Cables rise through the hollow first axis of a welding robot. A fixed sleeve must keep them away from the turning gears, and keep the gears' grease away from them.

Heights are from the face on which the reducer stands, positive upward.
- The base has a recess there, 74 mm across and 4 mm deep. The reducer's fixed ring, 64 mm in bore, comes down over it.
- Turning parts leave a 54 mm bore from 12 to 84 mm.
- A radial seal for a 48 mm shaft sits in the turning head, from 101 to 109 mm. Above it the head's bore is 50 mm, up to its floor at 122 mm.
- The seal is pushed on from above and turns at up to 230°/s.
- An 18 mm cable bundle twists inside.
- Make 500 a year.

One turned piece does both jobs: a tube that the seal runs on, and a flange that the reducer traps. C45 hollow bar gives a sound running surface. At 230°/s the lip moves at only about 0.1 m/s, so I leave the steel unhardened.

The flange is 73.9 mm across and 4 mm thick, flush with the reducer's face. The fixed ring overlaps it by more than 3 mm all round, so it needs no screws. A flush flange is not squeezed, though, so it is bedded in sealant. That keeps grease from creeping under it to the cables, and the seal's drag from turning the tube.

The tube is 48 mm outside, which suits the seal and leaves 3 mm to the turning bore. With a 3 mm wall, the 42 mm inside gives the bundle room to twist. It ends at 120 mm, past the seal and 2 mm below the head's floor. The outer chamfer at the top is the seal's lead-in, 5 mm long at 20°. A 1 mm chamfer at 45° would narrow the end only to 46 mm; a seal for a 48 mm shaft needs 44.5 mm or less and a slope of 15 to 25°, or its lip may be cut or folded as it is pushed on. The long one brings the end to 44.4 mm and starts at 115 mm, 6 mm above the seal. The inner chamfer keeps the cables off a sharp edge. It is 0.5 mm, which leaves 0.7 mm of flat rim between the two.

The part in FreeCAD (millimetres):

```python
"""Guide tube. The face on which the reducer stands, the zero of the brief's heights, is at z = DECK_Z here."""

import FreeCAD as App
import Part
from FreeCAD import Vector

DECK_Z = 128
HEAD_FLOOR = 250
edge = 1  # chamfer on the square outer edges

# the closed half section, as (diameter, z)
GUIDE_TUBE = [
    (42 + 2 * edge, DECK_Z - 4),
    (73.9 - 2 * edge, DECK_Z - 4),
    (73.9, DECK_Z - 4 + edge),
    (73.9, DECK_Z - edge),
    (73.9 - 2 * edge, DECK_Z),
    (48, DECK_Z),
    (48, HEAD_FLOOR - 7),
    (44.4, HEAD_FLOOR - 2),  # the seal's lead-in, at 20 degrees
    (43, HEAD_FLOOR - 2),
    (42, HEAD_FLOOR - 2.5),
    (42, DECK_Z - 4 + edge),
]

points = [Vector(d / 2, 0, z) for d, z in GUIDE_TUBE]
section = Part.Face(Part.makePolygon(points + points[:1]))

result = section.revolve(Vector(0, 0, 0), Vector(0, 0, 1), 360)
Part.show(result)
```
